We need the sliding spool that steers 189 L/min of oil in a hydraulic reversing valve, 3,000 a year. All positions are from the middle of its bore.

- Bore: 32 mm, honed iron, ending at ±74 in wider chambers.
- Ring galleries, each 15 mm wide: P at 0, work ports at ±23.8, tank at ±47.6.
- Travel: 9 mm each way, stopped by flat floors at ±117.
- At the centre all ports are closed. At either end P feeds one work port and the other drains to its tank gallery.
- A loose washer with a 24 mm bore lies on each bore shoulder at ±74. The centred spool touches both and lifts one as it moves. The springs behind them have a 26 mm inside diameter and push with 190 to 410 N.
- Oil at up to 207 bar pushes on one end while the other is at tank.

The oil is filtered mineral oil.

The edges must stay sharp and the fit close for years, so the spool is turned from 16MnCr5, case hardened and ground between centres to 0.012 mm under the bore.

The metering lands are 19 mm wide, which overlaps each work gallery by 2 mm a side. After 9 mm of travel 7 mm is open, 704 mm², and the oil passes at 4.5 m/s.

The necks are 18 mm. They leave 550 mm² for the oil and carry the end thrust: 804 mm² × 20.7 MPa = 16.6 kN, or 65 MPa. Their roots have a 2 mm radius.

The end lands finish at ±74, so their faces meet the washers. Stems of 22 mm pass through washer and spring and end at ±108, 9 mm short of the stops.

Three grooves in each land, 1 mm wide and 0.5 deep, even out the side pressure.

The part in OpenSCAD (millimetres):

```openscad
// Main spool.

$fn = 96;

SPOOL_PLAY = 0.012;  // spools are graded and matched to their bores
PITCH = 23.8;
BORE_D = 32;
BORE_Y = 74;
STROKE = 9;
OVERLAP = 2;
EDGE_W = 15;
NECK_D = 18;
NECK_R = 2;
STEM_D = 22;
STEM_R = 0.8;
CENTRE_DEPTH = 2.5;
END_LAND_Y = 56;
BALANCE_YS = [PITCH - 4, PITCH, PITCH + 4, 60, 65, 70];
CAP_SEAT_Y = 110;
CAP_FLOOR = 7;
SPOOL_Y = CAP_SEAT_Y + CAP_FLOOR - STROKE;

ROOT_STEPS = 16;
eps = 0.1;

// Profiles are lists of (diameter, z) points, from low z to high.

function both_ends(half) = concat(
    [for (i = [len(half) - 1 : -1 : 0]) [half[i][0], -half[i][1]]],
    half
);

// Fillet between a neck and the land face at z; side is -1 with the neck below the face, 1 above.
function neck_root(neck, z, r, side) = [
    for (i = [0 : ROOT_STEPS])
        let (t = 90 * (side < 0 ? i : ROOT_STEPS - i) / ROOT_STEPS)
        [neck + 2 * r * (1 - cos(t)), z + side * r * (1 - sin(t))]
];

// Half a spool: the neck at P, a metering land, the neck at T and the end land.
function spool_profile(d, neck, root, pitch, land, end_land, end) =
    let (a = pitch - land / 2, b = pitch + land / 2)
    concat(
        neck_root(neck, a, root, -1),
        [[d, a], [d, b]],
        neck_root(neck, b, root, 1),
        neck_root(neck, end_land, root, -1),
        [[d, end_land], [d, end - 0.5], [d - 1, end]]
    );

function centre_hole(z) = [[2 * CENTRE_DEPTH * tan(30), z], [0, z - CENTRE_DEPTH]];

MAIN_LANDS = spool_profile(BORE_D - SPOOL_PLAY, NECK_D, NECK_R, PITCH, EDGE_W + 2 * OVERLAP, END_LAND_Y, BORE_Y);
MAIN_STEM = concat(
    neck_root(STEM_D, BORE_Y, STEM_R, 1),
    [[STEM_D, SPOOL_Y - 1], [STEM_D - 2, SPOOL_Y]]
);

module spool() {
    rotate_extrude()
        difference() {
            polygon([
                for (p = both_ends(concat(MAIN_LANDS, MAIN_STEM, centre_hole(SPOOL_Y))))
                    [p[0] / 2, p[1]]
            ]);
            for (y = BALANCE_YS, side = [-1, 1])  // balancing grooves
                translate([(BORE_D - 1) / 2, side * y - 0.5])
                    square([0.5 + eps, 1]);
        }
}

spool();
```
